- Upright rim round the front half of a mobile robot's floor. It backs a hollow rubber safety edge that is glued to its outside.
- Datum: vehicle centre at ground level; x sideways, y forward, z up.
- Floor: 3 mm steel plate, z = 35 to 38. Its edge has flats at x = ±334, a nose of R445 about the centre and R133 corners. Wheel openings reach forward to y = 88.
- Safety edge: z = 36 to 64. Its 3 mm lead passes inward at z = 57, 78 degrees round from the x axis.
- Wheel arches outside: one M4 screw each side passes through at y = 102, z = 57.
- For service, a beam with its underside at z = 75 slides out sideways above the rim.
- Load: 600 N inward at z = 50, over 100 mm of length.
- Damp and tyre dust. 100 a year.

The rim must follow a curved floor, stand up to a push and stay low enough for the beam. A 2 mm strip of S235, laser cut flat and then rolled, does this without tooling and welds to the steel floor.

It runs from z = 35, flush with the floor's underside, to z = 66. That backs the whole safety edge and leaves 9 mm under the beam. The push acts 12 mm above the floor's top: 600 N x 12 mm on a 100 x 2 mm section gives 108 MPa, under half of the steel's 235 MPa yield.

The outside has flats at x = ±336, R135 corners and an R447 nose. A short straight between corner and nose lets the rolls change radius. The ends stop at y = 94, 6 mm clear of the wheel openings. The holes, 4.5 mm for the arch screws and 8 mm for the lead, are cut before rolling. Once welded, rim and floor are painted together against the damp, before the safety edge is glued on.

The model, in FreeCAD:

```python
"""Skirt. A rolled strip round the floor's front half, which backs the safety edge."""

import math
import FreeCAD as App
import Part
from FreeCAD import Vector

BASE_R, BASE_HALF = 467, 356  # in plan, a circle with two flats
BLEND_R, BLEND_FLAT = 155, 12  # a short straight lets the rolls change their radius
BAND_LOW = 35
SKIRT_IN, SKIRT_T, SKIRT_FROM, SKIRT_TOP = 20, 2, 94, 66  # SKIRT_TOP: low enough for the beam that slides out above it
ARCH_SCREWS = [(102, 57), (-102, 57)]
FRONT_FEED = 78
FEED_Z = 57
FEED_D = 8
CLEAR = {3: 3.4, 4: 4.5, 5: 5.5, 6: 6.6, 8: 9}
SIDES = (1, -1)


def polar(r, angle, centre=(0, 0)):
    return centre[0] + r * math.cos(math.radians(angle)), centre[1] + r * math.sin(math.radians(angle))


NOSE_ANGLE = math.degrees(math.atan2(BLEND_FLAT, BASE_R - BLEND_R) + math.acos((BASE_HALF - BLEND_R) / math.hypot(BASE_R - BLEND_R, BLEND_FLAT)))
BLEND_AT = polar(BLEND_FLAT, NOSE_ANGLE - 90, polar(BASE_R - BLEND_R, NOSE_ANGLE))


def plan(inset, z, start):
    """The base's outline at height z, drawn in by inset, from y = start round the front to the same on the other side."""
    blend_start = (BASE_HALF - inset, BLEND_AT[1])
    blend_mid = polar(BLEND_R - inset, NOSE_ANGLE / 2, BLEND_AT)
    blend_end = polar(BLEND_R - inset, NOSE_ANGLE, BLEND_AT)
    nose_start = polar(BASE_R - inset, NOSE_ANGLE)
    sides = []
    for sx in SIDES:
        flat, a, b, c, d = [Vector(sx * x, y, z) for x, y in ((BASE_HALF - inset, start), blend_start, blend_mid, blend_end, nose_start)]
        sides.append([Part.makeLine(flat, a), Part.Arc(a, b, c).toShape(), Part.makeLine(c, d)])
    nose = Part.Arc(Vector(*nose_start, z), Vector(0, BASE_R - inset, z), Vector(-nose_start[0], nose_start[1], z)).toShape()
    return sides[0] + [nose] + sides[1][::-1]


def rim_strip(outer, inner, low, high, start):
    """A strip that follows the outline round one end, from y = start on one side to the same on the other."""
    ends = [Part.makeLine(Vector(sx * (BASE_HALF - outer), start, low), Vector(sx * (BASE_HALF - inner), start, low)) for sx in SIDES]
    edges = plan(outer, low, start) + [ends[1]] + plan(inner, low, start)[::-1] + [ends[0]]
    return Part.Face(Part.Wire(edges)).extrude(Vector(0, 0, high - low))


def feed_hole(angle):
    x, y = polar(1, angle)
    return Part.makeCylinder(FEED_D / 2, 2 * SKIRT_IN, Vector(*polar(BASE_R, angle), FEED_Z), Vector(-x, -y, 0))


SKIRT_SECTION = (SKIRT_IN, SKIRT_IN + SKIRT_T, BAND_LOW)

skirt = rim_strip(*SKIRT_SECTION, SKIRT_TOP, SKIRT_FROM)
skirt = skirt.cut(Part.makeCylinder(CLEAR[4] / 2, 2 * BASE_R, Vector(-BASE_R, *ARCH_SCREWS[0]), Vector(1, 0, 0)))
skirt = skirt.cut(feed_hole(FRONT_FEED))

result = skirt
Part.show(result)
```
